A coil on a lever balances the load in our precision scale. This part holds the magnet and returns its flux round the coil. Origin on the frame's floor, on the coil's axis; z up, mm.

The samarium-cobalt ring magnet, 28 across and 8 high, stands with its underside at z 4. A pole plate, 31 across, sits on it from z 11 to 16. The coil, 36.8 across with a mean diameter of 35.2, spans z 10 to 18 and moves 0.23 each way. It needs a mean field of 0.33 T.

The lever's beam, 6.5 wide, crosses fore and aft at z 21 to 26, with screw heads up to z 28.4 and the coil's leads beside it. A 3 mm temperature probe enters from below on the axis. M3 screws at x ±22 come up through the frame; a lid takes two more at x ±22.

Room: 52 across, and 35 high with lid and screw heads. Dry indoor air. 3,000 a year.

The flux must cross the coil and come back through iron, so the pot is steel. A free-cutting grade suits a part that is turned and bored from bar; zinc plating stops rust.

The 38 mm bore leaves the coil 0.6 mm all round. The flux through the coil is 0.33 T x pi x 35.2 x 8 mm = 0.29 mWb, but the pot carries all that the magnet gives, with what leaks past the coil. Samarium-cobalt has a remanence of about 1 T. Driving 0.33 T across the 3.5 mm between pole plate and bore takes 0.33 x 3.5 / 8 = 0.14 T off that, which leaves about 0.86 T x 616 mm² = 0.53 mWb. The tightest place is the floor under the magnet's rim, 4 mm thick: pi x 28 x 4 = 352 mm², or 1.5 T. The steel saturates near 2 T, so the floor will do but should get no thinner.

A recess 1 mm deep and 28.1 mm across centres the magnet, because an off-centre magnet would narrow the gap on one side. A 3.1 mm hole admits the probe.

The wall is 6 mm thick, which gives M3 threads room at both ends. A slot 14 mm wide, open at the top, passes the beam with 1.5 mm below it and space for the leads at its sides. At 30 mm high, the pot keeps the lid clear of the screw heads.

CAD program (build123d, mm):

```python
"""Magnet pot. A recess in its floor centres the magnet."""

from math import radians, tan
from build123d import *

POT_D = 50
POT_BORE = 38
POT_H = 30
POT_FLOOR = 5
POT_SLOT = (14, 19.5)
POT_SCREW_X = 22
MAGNET_D = 28
MAGNET_SEAT = 1
PROBE_D = 3


def outline(corners):
    """A face from corners (x, y) or (x, y, radius)."""
    with BuildSketch(mode=Mode.PRIVATE) as sketch:
        with BuildLine():
            Polyline([c[:2] for c in corners], close=True)
        make_face()
        for c in corners:
            if len(c) > 2 and c[2]:
                fillet(sketch.vertices().sort_by_distance((c[0], c[1], 0))[0], c[2])
    face = sketch.face()
    return face if face.normal_at().Z > 0 else -face


PITCH = {2.5: 0.45, 3: 0.5, 4: 0.7}
TOP = (0, 0, 1)
UNDER = (0, 0, -1)


def tapped(holes):
    """Cutters for holes (mouth, normal of the face, thread, depth, through); a blind one is drilled 4 pitches deeper."""
    cutters = []
    for at, normal, d, depth, through in holes:
        r, core, end = d / 2, (d - PITCH[d]) / 2, depth + 4 * PITCH[d]
        tip = [(0, -depth)] if through else [(core, -depth), (core, -end), (0, -end - core * tan(radians(31)))]
        section = Plane.XZ * outline([(0, 0), (r, 0), (r, -depth), *tip])
        cutters.append(Plane(at, z_dir=normal) * Solid.revolve(section, 360, Axis.Z))
    return cutters


def slab(x, y, z):
    """A box between the given limits."""
    return Solid.make_box(x[1] - x[0], y[1] - y[0], z[1] - z[0], Plane((x[0], y[0], z[0])))


POT_HOLES = [((s * POT_SCREW_X, 0, z), way, 3, 7, False) for z, way in ((0, UNDER), (POT_H, TOP)) for s in (-1, 1)]


def turned(corners):
    """A solid of revolution about z from corners (r, z)."""
    with BuildPart(mode=Mode.PRIVATE) as piece:
        with BuildSketch(Plane.XZ):
            add(outline(corners))
        revolve(axis=Axis.Z)
    return piece.part


MAGNET_Z, SEAT_R = POT_FLOOR - MAGNET_SEAT, MAGNET_D / 2 + 0.05

r, bore, probe = POT_D / 2, POT_BORE / 2, PROBE_D / 2 + 0.05
with BuildPart() as pot:
    add(turned([(probe, 0), (r - 0.5, 0), (r, 0.5), (r, POT_H - 0.5), (r - 0.5, POT_H), (bore, POT_H), (bore, POT_FLOOR),
                (SEAT_R, POT_FLOOR), (SEAT_R, MAGNET_Z), (probe, MAGNET_Z)]))
    add(slab((-POT_SLOT[0] / 2, POT_SLOT[0] / 2), (-r - 1, r + 1), (POT_SLOT[1], POT_H)), mode=Mode.SUBTRACT)
    add(tapped(POT_HOLES), mode=Mode.SUBTRACT)

result = pot.part
```
